Solder wire reaches a hot iron through a thin needle. Your part carries the needle's swivel from a collar on the iron, and the user tilts the swivel on it to aim.

Axes: origin at the lower end of the iron's barrel, on its centreline; x toward the needle, z up. The collar is Ø18 and 6 mm high. It has an ear with a flat face at y 5 and two M3 threads at (x 12.5, z 19) and (12.5, 12.5). Over the collar's height a hollow bend joins it to that face and fills the corner out to x 12. The swivel's flat side lies at y 3, with its M3 pivot at (25.6, −7.7). Your part fills the space between the two faces.

The wire feed can push with 47 N at the pivot if the wire jams. It is hot here and flux spits. The iron moves up and down, so keep the part light. 300 a year.

Two parallel faces 2 mm apart and three holes describe a flat plate, so I cut it by laser from 2 mm stainless 304. Stainless resists flux and heat, and it conducts little from the collar to the swivel.

Each hole is 3.4 mm with about 3.5 mm of radius round it. Two screws on the ear stop the plate from turning, and the single one at the pivot lets the swivel tilt and then clamps it.

Between ear and pivot the plate must pass the collar, so its inner edge is hollowed with an 8.5 mm radius. That leaves the narrowest place, 5 mm wide. A jammed wire puts 47 N on a lever of 15.9 mm there: 750 / (2 × 5² / 6) = 90 MPa. So near the tip the plate may reach 200 °C, where 304 yields at about 130 MPa, and the neck then bears about 70% of that. A neck of 3.9 mm would see about 145 MPa: it would hold when cold, but a jam could bend it when hot. A 3 mm radius on the outer edge keeps that neck free of a sharp corner.

The part in CadQuery (millimetres):

```python
"""Needle link, drawn flat: x is the brief's x, y is its z. z = 0 is the face on the ear (the brief's y 5), and z points to the swivel."""

from math import acos, atan2, cos, hypot, pi, sin
import cadquery as cq

CLEAR = {2.5: 2.9, 3: 3.4, 4: 4.5, 5: 5.5, 6: 6.6, 10: 11}


def wrap(circles):
    """The outline drawn taut, anticlockwise, round circles (x, y, r); a negative r is a hollow bend."""
    normals = [
        atan2(by - ay, bx - ax) - acos((ra - rb) / hypot(bx - ax, by - ay))
        for (ax, ay, ra), (bx, by, rb) in zip(circles, circles[1:] + circles[:1])
    ]
    arcs = []
    for k, (x, y, r) in enumerate(circles):
        sweep = (normals[k] - normals[k - 1]) % (2 * pi) - (0 if r > 0 else 2 * pi)
        angles = [normals[k - 1] + sweep * t for t in (0, 0.5, 1)]
        arcs.append([(x + r * cos(a), y + r * sin(a)) for a in angles])

    start, middle, end = arcs[0]
    profile = cq.Workplane("XY").moveTo(*start).threePointArc(middle, end)
    for start, middle, end in arcs[1:]:
        profile = profile.lineTo(*start).threePointArc(middle, end)
    return profile.close()


SHEET = 2


def plate(outline, thickness, points, d):
    """A flat piece on z = 0, with holes of diameter d at the points."""
    return wrap(outline).pushPoints(points).circle(d / 2).extrude(thickness)


COLLAR_HIGH = 6
EAR_SCREWS = [(12.5, 19), (12.5, 12.5)]
SWIVEL = cq.Location((24, 0, -3.5), (0, 1, 0), -21)  # from the barrel's end; x runs up the needle
SWIVEL_SCREW = (0, -4.5)


def link_pivot():
    x, _, z = (SWIVEL * cq.Location((SWIVEL_SCREW[0], 0, SWIVEL_SCREW[1]))).toTuple()[0]
    return round(x, 2), round(z, 2)


(x, high), (_, low) = EAR_SCREWS
# The two hollow bends leave a neck 5 wide beside the collar, for a jam on a hot iron
outline = [(x, -7, 3), (*link_pivot(), 3.5), (x + 8.5, -1, -3), (x, high, 3.5), (x, low, 3.5), (4, COLLAR_HIGH / 2, -8.5)]

result = plate(outline, SHEET, EAR_SCREWS + [link_pivot()], CLEAR[3])
```
